Behind the shoulder of a small industrial arm is an opening through which a fitter reaches cables. Design what closes it.
- Opening: 68 × 52 mm, in a machined flat of 94 × 75 mm on an aluminium casting; its centre is the datum.
- Threads: four M4, 7.5 mm deep, 38 mm to each side and 28 mm above and below.
- A sponge seal 1.5 mm thick lies between and has to end up 1 mm thick, however hard the screws are pulled.
- Screw heads must not stand out, as cables sweep past.
- Coolant splashes, oil, knocks from hands and tools; flame-retardant, as motor wiring lies behind.
- 400 a year, in the arm's colour without painting.

PC-ABS in its V0 grade is tough, flame-retardant and coloured right through. Sunk screws and a sealing rim in one piece suit injection moulding, and a shallow pan needs only a simple two-part mould.

The pan is 92 × 72 mm and 12 mm high, with 2.5 mm walls, 2° of draft and a 6 mm outer edge radius. Each M4 cap screw sits in a well with a 3 mm floor. Its 4 mm head ends 5 mm below the top.

Under each well the collar of a steel sleeve, 8 mm across and 1 mm thick, passes through the seal and stands on the casting. The screws clamp metal on metal there, and the sponge is squeezed to 1 mm. An M4 × 10 then has 6 mm in the thread.

A ring moulded on the cover would not hold however hard the screws are pulled. At the usual 3 N m an M4 pulls about 3.75 kN, which is 166 MPa on the 22.6 mm² of a ring 7 mm across with a 4.5 mm hole, and PC-ABS yields at about 60 MPa, or 1.1 N m. The sleeve has a 4.3 mm bore and is 6 mm outside; it is pressed lightly into the floor's 6 mm hole from below, flush with the well's floor. The screw's head reaches past it all round and holds the cover down on the collar. The collar puts about 105 MPa on the casting; without the collar it would be 273 MPa, and cast aluminium yields at about 200 MPa. The sleeve's own wall carries those 273 MPa, so it is turned from cold-drawn C45 steel, which yields above 500 MPa, and zinc-plated against the coolant. Even 5 N m, about the most that the strongest M4 stands, puts 175 MPa on the casting and 455 MPa on the sleeve.

The seal's designer is asked for 8 mm holes at the screws instead of 7 mm, to let the collars through. The four sleeves are pieces of their own, and the program draws the cover without them.

The part in FreeCAD (millimetres):

```python
"""Shoulder rear cover.

The origin lies on the opening's centre line at the cover's rim, 1 mm out from the casting; x runs sideways, y up and z outward.
"""

import math
import FreeCAD as App
import Part
from FreeCAD import Vector


def oblong(x0, x1, z0, z1, r):
    """The corners (x, z, radius) of a rounded rectangle."""
    return [(x0 + r, z0 + r, r), (x1 - r, z0 + r, r), (x1 - r, z1 - r, r), (x0 + r, z1 - r, r)]


COVER_WALL = 2.5
WELL_FLOOR = 3
SLEEVE = {4: 6}  # outside of the steel sleeves that the screws bear on; their 1 mm collars stand on the casting
HEAD = {3: 5.5, 4: 7, 5: 8.5, 6: 10, 8: 13, 10: 16}
REAR_SIZE = (92, 72)
REAR_COVER_HEIGHT = 12
REAR_SPOTS = [(y, z) for y in (-38, 38) for z in (-28, 28)]


def outline(corners, inset=0.0, height=0.0):
    """A wire parallel to XY, of arcs round the corners (x, y, radius) of a rounded rectangle and the tangents between them."""
    arcs = []
    for k, (x, y, r) in enumerate(corners):
        angles = [math.radians(180 + 90 * k + turn) for turn in (0, 45, 90)]
        arcs.append([Vector(x + (r - inset) * math.cos(a), y + (r - inset) * math.sin(a), height) for a in angles])
    edges = []
    for k, arc in enumerate(arcs):
        edges.append(Part.Arc(*arc).toShape())
        edges.append(Part.LineSegment(arc[2], arcs[(k + 1) % len(arcs)][0]).toShape())
    return Part.Wire(edges)


def mound(corners, height, edge, inset=0.0, draft=2):
    """The outline raised from z = 0 with draft, its top edge rounded."""
    lean = height * math.tan(math.radians(draft))
    part = Part.makeLoft([outline(corners, inset), outline(corners, inset + lean, height)], True, True)
    return part.makeFillet(edge, [e for e in part.Edges if e.CenterOfMass.z > height - 0.01])


def screw_wells(points, d, clear):
    """The wells in a cover that take the heads of its screws, and the holes under them."""
    r, lean = HEAD[d] / 2 + 0.5, math.tan(math.radians(0.6))
    wells = []
    for x, y in points:
        wells.append(Part.makeCylinder(clear[d] / 2, WELL_FLOOR + 2, Vector(x, y, -1)))
        wells.append(Part.makeCone(r, r + 80 * lean, 80 - WELL_FLOOR, Vector(x, y, WELL_FLOOR)))
    return wells


def screw_bosses(points, d):
    """The bosses round the wells, to be taken out of a cover's room."""
    r, lean = (HEAD[d] + 5.5) / 2, math.tan(math.radians(0.6))
    return [Part.makeCone(r, r + 80 * lean, 80, Vector(x, y, 0)) for x, y in points]


def pan_skin(corners, height, edge, spots, d, clear):
    skin = mound(corners, height, edge)
    for well in screw_wells(spots, d, clear):
        skin = skin.cut(well)
    return skin


def pan_room(corners, height, edge, spots, d):
    room = mound(corners, height - COVER_WALL, edge - COVER_WALL, COVER_WALL)
    for boss in screw_bosses(spots, d):
        room = room.cut(boss)
    return room


width, depth = REAR_SIZE
corners = oblong(-width / 2, width / 2, -depth / 2, depth / 2, 10)
skin = pan_skin(corners, REAR_COVER_HEIGHT, 6, REAR_SPOTS, 4, SLEEVE)
room = pan_room(corners, REAR_COVER_HEIGHT, 6, REAR_SPOTS, 4)

result = skin.cut(room).removeSplitter()
Part.show(result)
```
